- Job: carries a microscope's stage up and down inside the arm.
- Datum: the guide's front plane, the arm's middle plane and the height of the pinion's axis, all at focus.
- Guide, left: a 90 degree V groove, its apex 16 mm out and 1.5 mm behind the front plane. Right: a flat on the front plane, out to 16 mm, in a groove 3.2 mm deep. The guide ends 36 mm below the axis and 17.3 mm above.
- Travel: 9.5 mm down to the guide's end. Upward, an adjustable stop meets a ledge 18.4 mm above the axis, 0.8 mm beyond focus.
- Pinion: axis 22.7 mm behind the front plane, module 0.5, 12 teeth, shift 0.35, 7.6 mm wide, at most 23 N.
- A wedge 8 mm wide slides sideways on the back, right of the middle, 2 mm below the axis. Its 9 N spring rests 3.4 mm from the middle.
- Stage: on the front, two 2.2 mm screws from behind, ±6.3 mm out and 11.3 mm up. A hand presses it with 30 N, 45 mm in front.
- 50,000 a year.

Plate, rack and stop boss are one ABS moulding, greased in the guide, so nothing has to be aligned later.

The plate is 3 mm thick. Its left edge has 45 degree bevels for the V groove, and the right side stays flat. The height of 42 mm spreads the hand's load: 30 N x 45 mm / 42 mm = 32 N at each end. It also puts the lower edge 9.5 mm above the guide's end, which is the lower stop.

The rack stands 17 mm off the plate to reach the pinion. It is hollowed from the front, with side walls of about 1.6 mm, so that it doesn't sink. Its teeth cover the whole travel.

A boss at its upper end has a 2.55 mm hole for a thread-forming M3 screw, whose head is the upper stop and can be set. A mould slide forms this hole.

Two ribs, 8.2 mm apart, guide the wedge on the back, and two 2.4 mm holes pass the stage screws.

The model, in FreeCAD:

```python
"""Carrier. Lies on its front face: y is the product's z, from the pinion's height, and x points to the product's left."""

from math import pi, radians, tan

import FreeCAD as App
import Part
from FreeCAD import Vector

wall, draft, play = 2, 1, 0.1
small_clear = 2.4
arm_w = 36
knob_y = 76
knob_z = 60
module = 0.5
teeth = 12
shift = 0.35
backlash = 0.12
carrier_y, carrier_t, carrier_top, carrier_h, vee_x, rack_w = 53.3, 3, 75.5, 42, 14.5, 6.8
stop_y = 59.6
shoe_x = 9.5
shoe_z = 58
shoe_w = 8
pitch_r = module * teeth / 2
neck_screws = [(-6.3, 71.3), (6.3, 71.3)]  # x, z


def pad(w, l, z0, z1, at=(0, 0), taper=draft):
    """A rectangular pad or pocket, w by l at z0, that narrows toward z1."""
    h = z1 - z0
    inset = h * tan(radians(taper))
    # A wedge narrows along its y, so it is stood up along z
    wedge = Part.makeWedge(
        -w / 2, 0, -l / 2, -l / 2 + inset, -w / 2 + inset,
        w / 2, h, l / 2, l / 2 - inset, w / 2 - inset,
    )
    wedge.Placement = App.Placement(Vector(*at, z0), App.Rotation(Vector(1, 0, 0), 90))
    return wedge


def prism(points, direction):
    """A closed polygon, extruded."""
    return Part.Face(Part.makePolygon(points + points[:1])).extrude(direction)


line = knob_y - pitch_r - shift * module - carrier_y
gap = lambda z: (pi * module / 2 + backlash / 2) / 2 + (z - line) * tan(radians(20))
root, tip, edge = line - 1.25 * module, line + module, arm_w / 2 - wall - 2 * play

profile = [(-edge, 0), (vee_x, 0), (vee_x + 1.2, 1.2), (vee_x + 1.2, carrier_t - 1.2), (vee_x, carrier_t), (-edge, carrier_t)]
carrier = prism([Vector(x, carrier_top - knob_z, z) for x, z in profile], Vector(0, -carrier_h, 0))

# Hollow rack, with a boss on top for the stop screw
stop_pilot = Part.makeCylinder(2.55 / 2, 15 - 7, Vector(0, 7, stop_y - carrier_y), Vector(0, 1, 0))
carrier = carrier.fuse(pad(rack_w, 17.6, carrier_t, tip, (0, 3.8)))
carrier = carrier.fuse(pad(rack_w, 3, carrier_t, stop_y - carrier_y + 3.3, (0, 11.9)))
carrier = carrier.removeSplitter()
carrier = carrier.cut(pad(rack_w - 3.2, 11.8, 0, root - 1.8, (0, 2.7)))
carrier = carrier.cut(stop_pilot)

tooth_gap = prism(
    [Vector(-5, y, z) for y, z in [(-gap(root), root), (gap(root), root), (gap(tip), tip), (-gap(tip), tip)]],
    Vector(10, 0, 0),
)
for k in range(-2, 9):
    carrier = carrier.cut(tooth_gap.translated(Vector(0, k * pi * module, 0)))

# Channel for the gib
for s in (-1, 1):
    carrier = carrier.fuse(
        pad(8, 1.4, carrier_t, carrier_t + 3, (0.7 - shoe_x, shoe_z - knob_z + s * (shoe_w / 2 + play + 0.7)), 0)
    )
for x, z in neck_screws:
    carrier = carrier.cut(Part.makeCylinder(small_clear / 2, carrier_t, Vector(x, z - knob_z, 0)))

result = carrier.removeSplitter()
Part.show(result)
```
